Rocking bars hold a batch of 25 wafers in the head of a transfer machine, one on each side. Sizes count from the rocking axis, inward to the wafers and up, and along it from the bar's middle (mm).

- Front: a fixed pin 8 across; its root is 134.5 from the middle and it stands out 9.
- Rear: a bearing's face at 132.5; through it comes a shaft 10 across that turns the bar with up to 2.9 N m.
- The bar must lie against the rear bearing without end play.
- Wafer comb, 26 wide and 190 long, fixed below: its top lies 14 under the axis; its M3 screws are 6 outward, at the middle and 70 either side.
- Open, the passing wafers' rims come within 15 of the axis.
- Closed, after 28° of swing, the wafers (radius 100) are centred 115 inward and 9.5 up, and press with 24 N.
- 120 a year, for left and right.

If both ends are alike, one bar serves left and right by being turned round. So each end has the same 10 mm bore, 25 mm deep. At the front it holds a plastic bush on the pin, with a spring behind it that pushes the bar against the rear bearing. At the rear it holds the shaft, fixed by a 3 mm pin across the bar. The 2.9 N m puts 290 N on each side of that pin.

I mill the bar from 6061, 265 mm long, which just reaches the rear bearing. The section is 20 × 24 mm. Its inner face is 10 mm from the axis, so open it clears the passing wafers by 5 mm; closed, its lower corner still clears them by 1 mm.

It is stiff enough: 24 N at mid length bends it less than 0.01 mm. The comb's three M3 threads enter from below, and the upper edges have 2 mm chamfers.

The part in FreeCAD (millimetres):

```python
"""Retainer bar."""

import FreeCAD as App
import Part
from FreeCAD import Vector

DOWN = Vector(0, 0, -1)
FRONT = Vector(0, -1, 0)
REAR = Vector(0, 1, 0)
RIGHT = Vector(1, 0, 0)
SIDES = (-1, 1)
PITCH = {2: 0.4, 3: 0.5, 4: 0.7, 5: 0.8, 6: 1, 8: 1.25}
LEAD_IN = 0.5
BATCH_Y = -155.5
COMB_SCREW_DY = (-70, 0, 70)
RETAINER_W, RETAINER_TOP, RETAINER_UNDER, BUSH_FLANGE = 20, 10, -14, 1
BEARING_BLOCK = (46, 22, 24)
RETAINER_L = -2 * (BATCH_Y + BEARING_BLOCK[1] + BUSH_FLANGE)
HOLD_SCREW_DX = 6
ROCK_D = 10
ROCK_SEAT = 25
CROSS_PIN = 3
CROSS_PIN_IN = 17


def on(way, points):
    """Places on a face that looks along way."""
    return [(Vector(*point), way) for point in points]


def bored(shape, places, d, depth):
    for point, way in places:
        shape = shape.cut(Part.makeCylinder(d / 2, depth, point, way * -1))
    return shape


def tapped(shape, places, m, depth):
    """A blind thread, drilled two pitches deeper."""
    shape = bored(shape, places, m, depth)
    return bored(shape, places, m - PITCH[m], depth + 2 * PITCH[m])


def seat(shape, places, d, depth):
    """A reamed or bored hole with a lead-in."""
    shape = bored(shape, places, d, depth)
    for point, way in places:
        shape = shape.cut(Part.makeCone(d / 2 + LEAD_IN, d / 2, LEAD_IN, point, way * -1))
    return shape


end = RETAINER_L / 2
half = RETAINER_W / 2
chamfer = 2
section = Part.makePolygon([
    Vector(-half, -end, RETAINER_UNDER),
    Vector(half, -end, RETAINER_UNDER),
    Vector(half, -end, RETAINER_TOP - chamfer),
    Vector(half - chamfer, -end, RETAINER_TOP),
    Vector(-half + chamfer, -end, RETAINER_TOP),
    Vector(-half, -end, RETAINER_TOP - chamfer),
    Vector(-half, -end, RETAINER_UNDER),
])
bar = Part.Face(section).extrude(Vector(0, RETAINER_L, 0))
bar = seat(bar, on(FRONT, [(0, -end, 0)]) + on(REAR, [(0, end, 0)]), ROCK_D, ROCK_SEAT)
bar = bored(bar, on(RIGHT, [(half, t * (end - CROSS_PIN_IN), 0) for t in SIDES]), CROSS_PIN, RETAINER_W)
bar = tapped(bar, on(DOWN, [(HOLD_SCREW_DX, dy, RETAINER_UNDER) for dy in COMB_SCREW_DY]), 3, 9)

result = bar.removeSplitter()
Part.show(result)
```
